The heated roller needs a cover over its top and back; the front stays open for the film. The roller is 240 mm across, 600 mm long and up to 130 °C hot. Its crown moves toward the feeder.

Take its axis as datum and measure toward the delivery. The web leaves level, 120 mm below the axis, over an apron 127 mm below it. When a new web is threaded, its loose end must find its own way out. A 45 mm web roller follows at 205 mm, 97 mm below the axis.

The side plates are 720 mm apart and may be tapped. On both, the film frame's feet reach 15 mm inward; they run forward from 20 mm behind the axis and start 190 mm above it. On the far one stands the film roll's bracket: it reaches 20 mm inward, from 127 to 273 mm behind the axis, and starts 110 mm above it. One person must be able to lift the cover out upward past this bracket, to clean the roller. Quantity: 120 a year.

Cleaning decides the material. The skin is about 392 × 712 mm, so in 1.5 mm aluminium it weighs 392 × 712 × 1.5 mm³ × 2.7 g/cm³ = 1.1 kg; steel would weigh three times as much. It is laser-cut, folded and left bare.

Top and back stand 26.5 mm off the shell, with a sloping face between them. The front edge is folded down to 8 mm above the crown. The surface runs outward there, so it can't pull a finger in.

At the foot a 15 mm slot stays open above the apron, and the web passes 8 mm below the hood's edge. The last 14 mm are turned inward and up, so that a loose web end is led down into the slot.

From 85 mm behind the crown on, the far end is cut back to 22 mm from the side plate, 2 mm clear of the bracket. That leaves room for three screw tabs: two on top, and one at the back on the near side. All are folded outward, where a key reaches them.

The film frame's feet overhang the front corners by 20 mm, so the cover doesn't come straight up. With the film roll off, it is raised 12 mm, drawn back 25 mm, lifted 190 mm past the feet, brought forward 50 mm to clear the film roll's shaft, and lifted 165 mm more. The slitter's and perforator's arms lie above it there, so it is taken out sideways, over the near side plate.

The tabs measure 719 mm over their outer faces. At 720 mm, just as much as the gap between the plates, the cover would bind. So the tabs stand 0.5 mm off the plate on each side, and the screws pull them against the plates.

CAD program (CadQuery, mm):

```python
"""Roller hood. It covers the heated roller's top and back. Its foot leads the web out through a slot.

The roller's axis lies at x = -535, z = 930. The delivery is toward -x, the far side plate toward +y, and z points up.
"""

import math
import cadquery as cq

Z = cq.Vector(0, 0, 1)

CLEAR = {3: 3.4, 4: 4.5, 5: 5.5, 6: 6.6, 8: 9, 10: 11, 12: 13.5}
IN = 360
TOP = 1174
FLANGE = 25
LIGHT_SHEET, GUARD_Y = 1.5, IN - 4  # thickness of the aluminium guards; half a guard's width beside its flanges
ROLLER_HOOD_PATH = [(-535, 1059), (-553, 1078), (-625, 1078), (-683, 1000), (-683, 817), (-670, 822)]  # x and z of its outer face, from the front edge to the turned-in foot
ROLLER_HOOD_TABS = ((-620, -558), (850, 900))  # x of those on its top, z of those on its back
ROLLER_HOOD_SCREWS = [(sum(ROLLER_HOOD_TABS[0]) / 2, ROLLER_HOOD_PATH[1][1] + 13), (ROLLER_HOOD_PATH[3][0] - 13, sum(ROLLER_HOOD_TABS[1]) / 2)]
STAND_Y = 340
TAB_Y = IN - 0.5  # the tabs' outer faces from the middle; the play lets the hood lift out between the side plates


def outline(sketch, corners):
    """Draws a closed outline through corners (point, radius), from a sharp first corner."""
    points = [point for point, _ in corners]
    sketch = sketch.moveTo(points[0].x, points[0].y)
    for k, (point, radius) in enumerate(corners[1:], 1):
        if not radius:
            sketch = sketch.lineTo(point.x, point.y)
            continue
        back, ahead = (points[k - 1] - point).normalized(), (points[(k + 1) % len(points)] - point).normalized()
        half = math.acos(back.dot(ahead)) / 2
        reach, rise = radius / math.tan(half), radius / math.sin(half) - radius
        start, middle, end = point + back * reach, point + (back + ahead).normalized() * rise, point + ahead * reach
        sketch = sketch.lineTo(start.x, start.y).threePointArc((middle.x, middle.y), (end.x, end.y))
    return sketch.close()


def folded(sketch, path, t):
    """Draws a folded sheet's section. The metal lies left of the path, which turns left at each fold; the inside radius is t."""
    points = [cq.Vector(*p) for p in path]
    lefts = [Z.cross(b - a).normalized() for a, b in zip(points, points[1:])]
    this, other = [], []
    for k, point in enumerate(points):
        before, after = lefts[max(k - 1, 0)], lefts[min(k, len(lefts) - 1)]
        across = point + (before + after) * (t / (1 + before.dot(after)))
        fold = 0 < k < len(points) - 1
        this.append((point, 2 * t if fold else 0))
        other.append((across, t if fold else 0))
    return outline(sketch, this + other[::-1])


top, back, (xs, zs) = ROLLER_HOOD_PATH[1][1] - LIGHT_SHEET, ROLLER_HOOD_PATH[3][0] + LIGHT_SHEET, ROLLER_HOOD_TABS

hood = folded(cq.Workplane("XZ"), ROLLER_HOOD_PATH, LIGHT_SHEET).extrude(GUARD_Y, both=True)

top_tabs = folded(
    cq.Workplane("YZ", origin=(xs[0], 0, 0)),
    [(-TAB_Y, top + FLANGE), (-TAB_Y, top), (TAB_Y, top), (TAB_Y, top + FLANGE)],
    LIGHT_SHEET,
).extrude(xs[1] - xs[0])

back_tabs = folded(
    cq.Workplane("XY", origin=(0, 0, zs[0])),
    [(back - FLANGE, -TAB_Y), (back, -TAB_Y), (back, TAB_Y), (back - FLANGE, TAB_Y)],
    LIGHT_SHEET,
).extrude(zs[1] - zs[0])

# it lifts out past the unwind stand
stand_gap = cq.Workplane("XY", origin=(back - FLANGE, STAND_Y - 2, 0)).box(
    xs[0] - (back - FLANGE), IN - (STAND_Y - 2), TOP, centered=False
)

screw_holes = cq.Workplane("XZ").pushPoints(ROLLER_HOOD_SCREWS).circle(CLEAR[5] / 2).extrude(IN, both=True)

result = hood.union(top_tabs).union(back_tabs).cut(stand_gap).cut(screw_holes)
```
